Please design the end piece that joins an M6 pushrod to a pedal arm. Take the pin's axis as zero and measure along the rod.

The arm has an 8 mm slot whose floor is 8 mm in front of the pin, and its metal reaches 8 mm behind the pin. The pin is 5.95 mm in diameter. The arm swings by up to 19° against the rod. The rod enters from behind, needs 12 mm of thread, and is locked by a thin M6 nut, 3 mm high, against your rear face. The next nut on the rod starts 46 mm behind the pin. A fitter has to hold the piece with a spanner or in a vice while he tightens the lock nut.

Thrust reaches 390 N and always pushes. Indoor use. Two per set, 800 a year.

The slot allows a tongue, not a fork, so the piece is a tongue in front and a threaded block behind. I mill it from 11SMnPb30, which drills and taps cleanly, and zinc plate it.

The tongue is 7.8 mm thick, for 0.1 mm a side in the slot. Its nose is rounded to 7 mm about the pin, which leaves 1 mm to the slot's floor at any angle and 4 mm of metal round the 6 mm hole. At 390 N the hole's bearing pressure is only 390 / (6 × 7.8) = 8 MPa.

The block is 14 mm square, so it has flats for a spanner. It starts 11 mm behind the pin, so that its corners clear the arm as it swings, and ends at 29 mm. With the lock nut that makes 32 mm, well short of the next nut. The M6 thread is 14 mm deep, 2 mm more than the rod uses, and the drill runs 3 mm further for the tap.

The model, in FreeCAD:

```python
"""Clevis."""

import FreeCAD as App
import Part
from FreeCAD import Vector

PIN_HOLE = 6
TONGUE_W, TONGUE_L, BLOCK_EDGE = 7.8, 11, 1

# M6
d, core, block, clevis, engaged = 6, 5, 14, 29, 12

tongue = TONGUE_L
length = clevis

part = Part.makeBox(
    block, block, length - tongue, Vector(-block / 2, -block / 2, tongue)
)
top_edges = [
    e
    for e in part.Edges
    if e.BoundBox.ZMin > length - 0.01 and e.BoundBox.YLength < 0.01
]
part = part.makeChamfer(BLOCK_EDGE, top_edges)

x = -TONGUE_W / 2
p1 = Vector(x, -block / 2, tongue)
p2 = Vector(x, -block / 2, 0)
p3 = Vector(x, block / 2, 0)
p4 = Vector(x, block / 2, tongue)
profile = Part.Wire(
    [
        Part.LineSegment(p1, p2).toShape(),
        Part.Arc(p2, Vector(x, 0, -block / 2), p3).toShape(),
        Part.LineSegment(p3, p4).toShape(),
        Part.LineSegment(p4, p1).toShape(),
    ]
)
eye = Part.Face(profile).extrude(Vector(TONGUE_W, 0, 0))
eye = eye.cut(
    Part.makeCylinder(PIN_HOLE / 2, block, Vector(-block / 2, 0, 0), Vector(1, 0, 0))
)

top = Vector(0, 0, length)
down = Vector(0, 0, -1)
hole = Part.makeCylinder(core / 2, engaged + 5, top, down).fuse(
    Part.makeCylinder(d / 2, engaged + 2, top, down)
)

result = part.fuse(eye).removeSplitter().cut(hole).removeSplitter()
Part.show(result)
```
